- Joins the front leg of a weight bench to its sloping beam, so that the buyer can bolt the two together.
- Datum: rear face of a vertical steel pad on the leg, 45 mm wide and 95 mm tall. The part stays on this pad for good and runs rearward, 10° downward.
- It enters the beam, a tube with a 41 mm square bore whose end stands 3 mm from the pad.
- Four M8 bolts cross the joint. Measured from the pad along the beam's centre line, two are vertical at 43 and 134 mm, two horizontal at 17 and 71 mm.
- Each bolt runs in a 12 mm spacer tube, fixed in this part.
- The vertical bolts pull it up against the top of the bore.
- Loads: 2 kN downward from the seat; 667 N of plates up to 490 mm ahead of the leg.
- 30,000 a year.

A 40 × 40 × 2 square tube enters the 41 mm bore with 1 mm to spare for two powder coats. The plates give the largest moment, 667 × 490 ≈ 327 N·m. At the vertical bolt hole nearer the leg, even without help from its spacer, that is about 125 MPa, comfortable for S355.

I make it 150 mm long, so that the farthest bolt still has 10 mm of metal between its hole and the tube's end. The leg end is sawn at 10° to sit flat on the pad, where it is welded.

All holes are 12.25 mm, to take the spacers for welding. Once the bolts are tight, the tube sits 0.5 mm above the middle of the bore. I therefore drill the horizontal holes 0.5 mm below its own centre line, and they line up with the beam's.

The part in CadQuery (millimetres):

```python
"""Stub. Its rear end is at z = 0, its centre line meets the leg's pad at z = 150, and +y is its upper side."""

from math import cos, radians, sin, tan
import cadquery as cq

SQUARE = (45, 45, 1.5)
BEAM = (45, 45, 2)
STUB = (40, 40, 2)
M8_TUBE = (12, 1.5)
PLATE = 2.5
WELD_FIT = 0.25  # a tube or pin in the hole that it is welded into
POST_Y = 76
LEAN = 10
BEAM_H = 160
STUB_L = 150
STUB_DOWN_BOLTS, STUB_SIDE_BOLTS = (778, 869), (841, 895)  # along the beam, from the middle of the crossbar at its rear end
LEG_Y = -819
LEG_REAR = LEG_Y + SQUARE[1] / 2
STUB_ROOT = (POST_Y + BEAM_H * sin(radians(LEAN)) - LEG_REAR - PLATE) / cos(radians(LEAN))
STUB_RISE = (BEAM[1] - STUB[1]) / 2 - BEAM[2]  # the bolts draw the stub up against the beam's top wall
STUB_START = STUB_ROOT + STUB_RISE * tan(radians(LEAN)) - STUB_L


def profile(stock, inset=0):
    """The outline of a tube, drawn in by inset."""
    return (
        cq.Sketch()
        .rect(stock[0] - 2 * inset, stock[1] - 2 * inset)
        .vertices()
        .fillet(max(2 * stock[2] - inset, 1))
    )


def tube(stock, length, mitre=0):
    """A tube up z from 0; a mitred end rises toward +y."""
    reach = stock[1]
    rise = reach * tan(radians(mitre))
    side = (
        cq.Workplane("YZ")
        .polyline([(-reach, 0), (reach, 0), (reach, length + rise), (-reach, length - rise)])
        .close()
        .extrude(stock[0], both=True)
    )
    bore = cq.Workplane("XY").placeSketch(profile(stock, stock[-1])).extrude(length + stock[0])
    return (
        cq.Workplane("XY")
        .placeSketch(profile(stock))
        .extrude(length + stock[0])
        .cut(bore)
        .intersect(side)
    )


def cross_holes(plane, offset, d, heights):
    """Holes through both walls of the tube."""
    return (
        cq.Workplane(plane)
        .pushPoints([(offset, z) for z in heights])
        .circle(d / 2)
        .extrude(STUB[0], both=True)
    )


result = (
    tube(STUB, STUB_L, LEAN)
    .cut(cross_holes("YZ", -STUB_RISE, M8_TUBE[0] + WELD_FIT, [at - STUB_START for at in STUB_SIDE_BOLTS]))
    .cut(cross_holes("XZ", 0, M8_TUBE[0] + WELD_FIT, [at - STUB_START for at in STUB_DOWN_BOLTS]))
)
```
